- Under a delivery robot, this is one of two poles through which its dock charges it: 29.2 V, 5 A.
- Datum: underside of the robot's plastic pan, at the centre of a 5.5 mm hole. The pan is 3 mm thick.
- The other pole is 64 mm to the side. The pan's flat underside ends 21 mm ahead.
- Dock plunger: a rounded 8 mm tip that slides in level as the robot drives on. Free, it stands 1.5 mm below the datum; it should end 2.5 mm lower. It presses with 3 to 9 N.
- Parking error: 10 mm in each direction.
- Inside the robot, an M5 ring terminal must be fitted after this piece is fixed.
- Indoors, several dockings a day. 6,000 a year.

The plunger may land 10 mm out both ways, which is 14 mm from the centre. So the flat face is 30 mm across, and a ramp round it brings the disc to 40 mm, inside the pan's flat and clear of the other pole.

The face lies 4 mm under the pan, where it holds the plunger 2.5 mm down. The ramp rises 3 mm over 5 mm, so the rim is only 1 mm below the pan. The free tip passes 0.5 mm under that rim, meets the ramp and is pressed down smoothly.

An M5 stud in one piece with the disc carries the current without a joint. It is 16 mm long: 3 mm for the pan, then one nut for the disc and a second for the terminal. A relief of 3.8 mm at its root lets the thread run out, so the disc seats flat. There, 5 A on 11 mm² is a light load.

It is turned from free-machining brass and nickel plated against tarnish.

The model, in CadQuery:

```python
"""Charge contact."""

import cadquery as cq

CONTACT_D = 40
CONTACT_RAMP = (5, 3)
CONTACT_T = 4
CONTACT_STUD = 16
CONTACT_RELIEF = (3.8, 2)

r, (run, rise) = CONTACT_D / 2, CONTACT_RAMP
contact = (
    cq.Workplane("XZ")
    .polyline([(0, -CONTACT_T), (r - run, -CONTACT_T), (r, rise - CONTACT_T), (r, 0), (0, 0)])  # the dock's plunger rides down the ramp
    .close()
    .revolve(360, (0, 0, 0), (0, 1, 0))
    .faces(">Z")
    .workplane(origin=(0, 0, 0))
    .circle(CONTACT_RELIEF[0] / 2)
    .extrude(CONTACT_RELIEF[1])
    .faces(">Z")
    .workplane(origin=(0, 0, 0))
    .circle(2.5)
    .extrude(CONTACT_STUD - CONTACT_RELIEF[1])
    .faces(">Z")
    .edges()
    .chamfer(0.6)
)

result = contact
```
